Design the upper casing of a round robot vacuum; 30,000 a year. Datum: body centre on the floor, nose −y.
- Side wall below: radius 170, ends at z 60, with a rebate of radius 168.7, 2.2 deep.
- Chassis towers with screw holes, in 6.5 mm sockets whose floor is at z 56: (±30, −121), (±99, −45), (±118, 80), (±38, 134).
- Control plate: radius 145, with a 19 mm radius nose at y −141 that carries a dome, seated at z 76. So is the exhaust trim, radius 146–157, ±40° at the rear; air rises into it. 2.2 mm screws from below hold the plate at (±93.5, −57) and (±45, −124), and the trim at (±66.4, 136.1).
- Lid: radius 145, its rim at z 80.2; a push at the rear sinks it there by 1.6.
- Exhaust duct: a tray that the deck closes from above, held by 2.2 mm screws from below at (−72, 108), where its floor's upper face is at z 48.5, and (14, 144.8), where it is at z 57.5.
- Bumper: ends at y −70.5; top edge z 65.6 within x ±75, 75.4 beyond; slides 4 back. Struck at one side it slides 2 and yaws 1.4°, which takes that end 5.8 back.
- Passing through: bin, x ±87.4, y 34–98.5, with a rib at x 74 to y 104; latch, 9 × 8 at y 129; display board, x ±58, y −106 to −60, with a tongue x ±7 to y −147; key bar, x ±39, to y −52.5; lid heels, x ±103–117, y −65 to −35.

The open lid's heels press up just behind their slots with 60 N each. Indoor use, with knocks.

One PC-ABS moulding: tough enough for knocks, and stiff at 2.5 mm. From the waist it rises through a 20 mm shoulder to z 80. The deck is sunk to z 76, so plate and trim sit in a recess with a 0.4 mm seam round them. The lid's rim hangs 0.2 mm above the crown, and the recess gives it room to dip when it is pushed.

A lip of radius 168.5, 2 mm deep, laps inside the side wall's rebate with 0.2 mm of play. Eight bosses of 6.2 mm reach down to the towers and take 2.9 mm thread-forming screws from below, so no screw shows from above.

The openings weaken the deck, so ribs 5 mm deep cross it. One runs at y −28.5, right behind the heel slots, where the open lid presses up. A collar round the front and sides of the bin's opening guides the bin and stiffens the edge. Under the trim are five slots 6 mm wide, with gaps left for the trim's screws. The front is cut back in a step that follows the bumper's top edge.

The model, in CadQuery:

```python
"""Top shell."""

import math
import cadquery as cq

WALL = 2.5
DRAFT = 0.6
SEAM = 0.4
BIG, SMALL = 2.9, 2.2  # thread-forming screws
BOSS = {BIG: 6.2, SMALL: 4.8}
BODY_R, FOOT_R = 170, 164
FLOOR = 11
WAIST = 60
CROWN = 80
SHOULDER = CROWN - WAIST
DECK = 76  # under the front plate and the lid
CEILING = DECK - WALL
LAP_R, LAP_H = 168.5, 2  # lap joint of shell and side wall
TOWERS, TOWER_TOP = [(30, -121), (99, -45), (118, 80), (38, 134)], 56  # one side's casing screws
ROOF_RIB_H = 5
RIB_W = 1.6
CROSS_RIBS = [(142, -28.5), (97.5, -14), (97.5, 8)]  # half length and y; the short ones end inside the outer long ribs
LONG_RIBS = [(55, -50, 31.5), (98, -60, 112)]  # x, front and rear; one side
PLATE_R, NOSE_R, NOSE_BLEND = 145, 19, 12
EAR_X = 102.6
HINGE_Y = -49.5
KNUCKLE = 14
HEEL_SLOT = (-16, 15)
DIMPLE_Y = 129
LATCH_W = 9
LATCH_L = 8
KEY_BAR_Y = -55.5
PLATE_SCREWS = [(93.5, -57), (45, -124)]
DOME_Y = -141
BAND_R, BAND_ANGLE = (145.8, 157), 40
BAND_MID = sum(BAND_R) / 2
BAND_SCREW_ANGLE = 26
VENTS = [(-33, 8), (-16, 14), (0, 14), (16, 14), (33, 8)]  # exhaust slots under the band: middle and length in degrees
BUMPER_END = -70.5
OPENING_Y = -64
STEP_X, BUMPER_LOW, BUMPER_HIGH, EDGE_DRAFT = 75, 65.6, 75.4, 1.1
MOUTH_TOP = 63
BIN_X = 84
BIN_Y = (35.5, 97)
BIN_MID = sum(BIN_Y) / 2
KEY_RIB_X = 74
KEY_RIB_Y = 104
EXHAUST_WALL = 1.5
EXHAUST_FLOOR, EXHAUST_STEP, EXHAUST_SCREWS = 47, (-16, 56), [(-72, 108), (14, 144.8)]  # the exhaust duct's floor steps up over the fan's motor
DISPLAY_X = 58
DISPLAY_Y = (-106, -60)
SIDES = (1, -1)


def tan(angle):
    return math.tan(math.radians(angle))


def polar(radius, angle):
    """A place in plan, by its angle from the nose."""
    return radius * math.sin(math.radians(angle)), -radius * math.cos(math.radians(angle))


def both(points):
    """The points and their mirror images on the other side."""
    return [(side * x, y) for side in SIDES for x, y in points]


def flank(z):
    """The body's radius below the waist."""
    return FOOT_R + (BODY_R - FOOT_R) * (z - FLOOR) / (WAIST - FLOOR)


BAND_SCREWS = both([polar(BAND_MID, 180 - BAND_SCREW_ANGLE)])


def block(x0, x1, y0, y1, z0, z1, lean=0):
    """A block from z0 to z1; its sides lean in on the way."""
    middle = ((x0 + x1) / 2, (y0 + y1) / 2, z0)
    return cq.Workplane("XY", origin=middle).rect(abs(x1 - x0), abs(y1 - y0)).extrude(z1 - z0, taper=lean)


def opening(x0, x1, y0, y1, radius=0):
    """A block through the deck, with rounded corners."""
    body = block(x0, x1, y0, y1, CEILING, DECK)
    return body.edges("|Z").fillet(radius) if radius else body


def vent(inner, outer, middle, half, radius):
    """Part of a ring through the deck, by angles from the nose."""
    return (
        cq.Workplane("XY", origin=(0, 0, CEILING))
        .moveTo(*polar(inner, middle - half))
        .threePointArc(polar(inner, middle), polar(inner, middle + half))
        .lineTo(*polar(outer, middle + half))
        .threePointArc(polar(outer, middle), polar(outer, middle - half))
        .close()
        .extrude(WALL)
        .edges("|Z")
        .fillet(radius)
    )


def turn(profile, points):
    """Revolves a profile of (radius, z) at each point."""
    solid = cq.Workplane("XZ").polyline(profile).close().revolve(360, (0, 0, 0), (0, 1, 0)).val()
    return cq.Workplane("XY").pushPoints(points).eachpoint(lambda loc: solid.moved(loc))


def pegs(points, diameter, z0, z1):
    """Round bosses from z0 to z1, where they have narrowed to the diameter."""
    root = diameter / 2 + abs(z1 - z0) * tan(DRAFT)
    return turn([(0, z0), (root, z0), (diameter / 2, z1), (0, z1)], points)


def pilots(points, screw, mouth, bottom, lead=0.3):
    """Cored pilot holes for thread-forming screws, with a lead-in chamfer."""
    r, depth = 0.4 * screw, min(bottom - mouth, 5 * screw)
    end = mouth + depth
    return turn([(0, mouth), (r + lead, mouth), (r, mouth + lead), (r - depth * tan(DRAFT), end), (0, end)], points)


def rib(x, y, length, angle):
    """A straight rib under the ceiling, with round ends."""
    narrowing = 2 * ROOF_RIB_H * tan(DRAFT)
    return (
        cq.Workplane("XY", origin=(x, y, CEILING))
        .slot2D(length + RIB_W, RIB_W, angle)
        .workplane(offset=-ROOF_RIB_H)
        .slot2D(length + RIB_W - narrowing, RIB_W - narrowing, angle)
        .loft(ruled=True)
    )


def plate_outline(grow, z):
    """The raised top, with the nose that carries the dome."""
    from_middle, from_dome = PLATE_R + NOSE_BLEND, NOSE_R + NOSE_BLEND
    y = (from_middle**2 - from_dome**2 + DOME_Y**2) / (2 * DOME_Y)
    x = math.sqrt(from_middle**2 - y**2)
    rim, tip = (PLATE_R + grow) / from_middle, (NOSE_R + grow) / from_dome
    tip_y = DOME_Y + (y - DOME_Y) * tip
    return (
        cq.Workplane("XY", origin=(0, 0, z))
        .moveTo(x * rim, y * rim)
        .threePointArc((0, PLATE_R + grow), (-x * rim, y * rim))
        .tangentArcPoint((-x * tip, tip_y), relative=False)
        .tangentArcPoint((x * tip, tip_y), relative=False)
        .tangentArcPoint((x * rim, y * rim), relative=False)
        .close()
        .val()
    )


def deck_recess(grow, z0, z1):
    """The room of plate and band, from z0 down to z1."""
    narrowing = (z0 - z1) * tan(DRAFT)
    plate = cq.Solid.makeLoft([plate_outline(grow, z0), plate_outline(grow - narrowing, z1)], True)
    half, outer = BAND_ANGLE + math.degrees(grow / BAND_MID), BAND_R[1] + grow
    band = (
        cq.Workplane("XY", origin=(0, 0, z0))
        .polyline([(0, 0), polar(300, 180 - half), polar(300, 180 + half)])
        .close()
        .extrude(z1 - z0, taper=DRAFT)
        .intersect(cq.Workplane(obj=cq.Solid.makeCone(outer - narrowing, outer, z0 - z1, cq.Vector(0, 0, z1))))
    )
    return cq.Workplane(obj=plate).union(band)


def bumper_opening():
    """What is cut from the shell for the bumper to move in; over the wings it slopes with their draft."""
    beyond, step, edge = BODY_R + 40, STEP_X - 1.4, BUMPER_HIGH - 0.7 * EDGE_DRAFT + SEAM
    low = WAIST - 10
    wings = block(step, beyond, -beyond, OPENING_Y, low, CROWN, DRAFT).union(
        block(-beyond, -step, -beyond, OPENING_Y, low, CROWN, DRAFT)
    )
    inner = PLATE_R + 7
    core = cq.Solid.makeCone(inner, inner + (CROWN - low) * tan(DRAFT), CROWN - low, cq.Vector(0, 0, low))
    slope = [(y, edge + (BUMPER_END - y) * tan(DRAFT)) for y in (0, -beyond)]
    under = cq.Workplane("YZ").polyline([*slope, (-beyond, 0), (0, 0)]).close().extrude(beyond, both=True)
    front = block(-STEP_X - 5, STEP_X + 5, -beyond, -PLATE_R + 10, low, BUMPER_LOW + SEAM, DRAFT)
    return wings.cut(cq.Workplane(obj=core)).intersect(under).union(front)


# The round body with its lap joint, and the room a wall's thickness inside it
centre_r, diagonal = BODY_R - SHOULDER, math.sqrt(0.5)
shell = (
    cq.Workplane("XZ")
    .moveTo(0, WAIST - LAP_H)
    .lineTo(LAP_R, WAIST - LAP_H)
    .lineTo(LAP_R, WAIST)
    .lineTo(BODY_R, WAIST)
    .threePointArc((centre_r + SHOULDER * diagonal, WAIST + SHOULDER * diagonal), (centre_r, CROWN))
    .lineTo(0, CROWN)
    .close()
    .revolve(360, (0, 0, 0), (0, 1, 0))
)
inside = SHOULDER - WALL
room = (
    cq.Workplane("XZ")
    .moveTo(0, 0)
    .lineTo(flank(0) - WALL, 0)
    .lineTo(BODY_R - WALL, WAIST)
    .threePointArc((centre_r + inside * diagonal, WAIST + inside * diagonal), (centre_r, CROWN - WALL))
    .lineTo(0, CROWN - WALL)
    .close()
    .revolve(360, (0, 0, 0), (0, 1, 0))
    .cut(deck_recess(WALL + SEAM, CROWN, CEILING))
)
shell = shell.cut(room).cut(bumper_opening()).cut(deck_recess(SEAM, CROWN + 1, DECK))

# Openings in the deck for bin, display, latch, lid heels and exhaust
hatch_x, hatch_y = BIN_X + 4.3, BIN_Y[0] - 2.5
shell = shell.cut(opening(-hatch_x, hatch_x, hatch_y, BIN_Y[1] + 2.5, 2))
shell = shell.cut(opening(KEY_RIB_X - 3, KEY_RIB_X + 3, BIN_MID, KEY_RIB_Y + 2, 1))

# The display board: a tongue runs forward under the dome
x, front, rear, half, tip = DISPLAY_X + 1.5, DISPLAY_Y[0] - 1.5, DISPLAY_Y[1] + 1.5, 7 + 1.5, DOME_Y - 6 - 1.5
display = (
    cq.Workplane("XY", origin=(0, 0, CEILING))
    .polyline([(-x, rear), (-x, front), (-half, front), (-half, tip), (half, tip), (half, front), (x, front), (x, rear)])
    .close()
    .extrude(WALL)
    .edges("|Z")
    .fillet(2)
)
shell = shell.cut(display).cut(opening(-42, 42, DISPLAY_Y[1], KEY_BAR_Y + 4.5, 2))
shell = shell.cut(opening(-LATCH_W / 2, LATCH_W / 2, DIMPLE_Y - LATCH_L / 2, DIMPLE_Y + LATCH_L / 2))
for s in SIDES:
    shell = shell.cut(opening(s * EAR_X, s * (EAR_X + KNUCKLE + 0.9), *(HINGE_Y + y for y in HEEL_SLOT)))
for at, length in VENTS:
    shell = shell.cut(vent(BAND_MID - 3, BAND_MID + 3, 180 + at, length / 2, 2))

# Collar round the bin, ribs and casing bosses
collar_end = MOUTH_TOP + 3
collar_y = hatch_y - 2.3
spread = (CEILING - collar_end) * tan(DRAFT)
collar = (
    cq.Workplane("XY", origin=(0, (collar_y + BIN_Y[1]) / 2, CEILING))
    .sketch()
    .rect(2 * (hatch_x + 2.3), BIN_Y[1] - collar_y)
    .vertices()
    .fillet(1)
    .finalize()
    .extrude(collar_end - CEILING, taper=DRAFT)
    .cut(
        block(
            -hatch_x - 0.5 - spread, hatch_x + 0.5 + spread, hatch_y - 0.5 - spread, BODY_R, collar_end, CEILING, DRAFT
        )
    )
)
shell = shell.union(collar)
for reach, y in CROSS_RIBS:
    shell = shell.union(rib(0, y, 2 * reach, 0))
for x, y0, y1 in LONG_RIBS:
    for s in SIDES:
        shell = shell.union(rib(s * x, (y0 + y1) / 2, y1 - y0, 90))
shell = shell.union(pegs(both(TOWERS), BOSS[BIG], CEILING, TOWER_TOP))
shell = shell.cut(pilots(both(TOWERS), BIG, TOWER_TOP, CEILING))
for screw, floor in zip(EXHAUST_SCREWS, (EXHAUST_FLOOR, EXHAUST_STEP[1])):
    shell = shell.union(pegs([screw], BOSS[SMALL], CEILING, floor + EXHAUST_WALL))
    shell = shell.cut(pilots([screw], SMALL, floor + EXHAUST_WALL, CEILING))
clearances = (
    cq.Workplane("XY", origin=(0, 0, CEILING))
    .pushPoints(both(PLATE_SCREWS) + BAND_SCREWS)
    .circle((SMALL + 0.3) / 2)
    .extrude(WALL)
)
shell = shell.cut(clearances)

result = shell
```
